A robot pushes two charging contacts out through its rear wall. This part, just inside the wall, guides the moving pieces and keeps water out. Datum: the push rod's axis on the wall's inner face, y sideways, z up, in mm.

- The 3 mm wall has a 21 mm hole for the rod and 13 mm holes at y ±42 for two guide tubes.
- The rod is 20 mm thick, the tubes 12 mm. All slide 120 mm at 15 mm/s, a few times a day.
- The push rod's housing lies behind, with a 44 mm square face and M5 threads at y ±16, z ±16. Screws come from outside, through wall and guide.
- The contacts stand 62 mm from the datum when in. Each is pressed with up to 22 N, sometimes only one of them.
- Grit and hose water outside; no regular greasing.
- Yearly need: 60.

Rod and tubes must slide here for years without regular greasing, so the block itself is the bearing. Acetal slides well, takes up hardly any water and mills cleanly. At 60 a year it is cut from plate.

The block is 112 x 48 mm and 20 mm thick. Its bores are 0.2 mm larger than rod and tubes. If only one contact touches, 22 N x 42 mm = 0.9 Nm tries to twist the head, and the two tubes take that. Over 17.4 mm of bearing length, the play lets the contacts wander by about 2 mm at full reach, which flat charging plates forgive.

Each bore has a recess toward the wall, 3.2 mm wider than the rod or tube and 2.6 mm deep. It holds an O-ring of 2 mm cord, squeezed by 20%. The wall's smaller holes keep the rings in, so no lids are needed. The rings seal only rod and tubes, so the block is laid against the wall in non-setting sealant, kept clear of the bores, and the screws' heads are bedded in it too. Otherwise water would creep in behind the wall and along the screws. The four screws of the push rod also clamp the block.

CAD program (FreeCAD, mm):

```python
"""Slide guide, lying with its wall side up: z = 0 is the wall's inner face and z points outward; x is the brief's y, and y is the brief's z."""

import FreeCAD as App
import Part
from FreeCAD import Vector

CONTACT_Y = 42
GUIDE_T = 20
ROD_D, GUIDE_TUBE_D, CORD = 20, 12, 2
CLEAR = {3: 3.4, 4: 4.5, 5: 5.5, 6: 6.6, 8: 9, 10: 11}


def grid(xs, ys, z=0):
    return [Vector(x, y, z) for x in xs for y in ys]


def drilled(shape, places, d, depth):
    for place in places:
        shape = shape.cut(Part.makeCylinder(d / 2, depth, place - Vector(0, 0, depth)))
    return shape


PUSHER_HOLES, TUBE_HOLES = grid((-16, 16), (-16, 16)), grid((-CONTACT_Y, CONTACT_Y), [0])


def make_slide_guide():
    guide = Part.makeBox(2 * (CONTACT_Y + 14), 48, GUIDE_T, Vector(-CONTACT_Y - 14, -24, -GUIDE_T))
    corners = [e for e in guide.Edges if abs(e.CenterOfMass.z + GUIDE_T / 2) < 1e-6]
    guide = guide.makeFillet(6, corners)
    for places, d in (([Vector(0, 0, 0)], ROD_D), (TUBE_HOLES, GUIDE_TUBE_D)):
        guide = drilled(guide, places, d + 0.2, GUIDE_T)
        guide = drilled(guide, places, d + 1.6 * CORD, 1.3 * CORD)  # O-ring, kept in by the wall
    return drilled(guide, PUSHER_HOLES, CLEAR[5], GUIDE_T)


result = make_slide_guide()
Part.show(result)
```
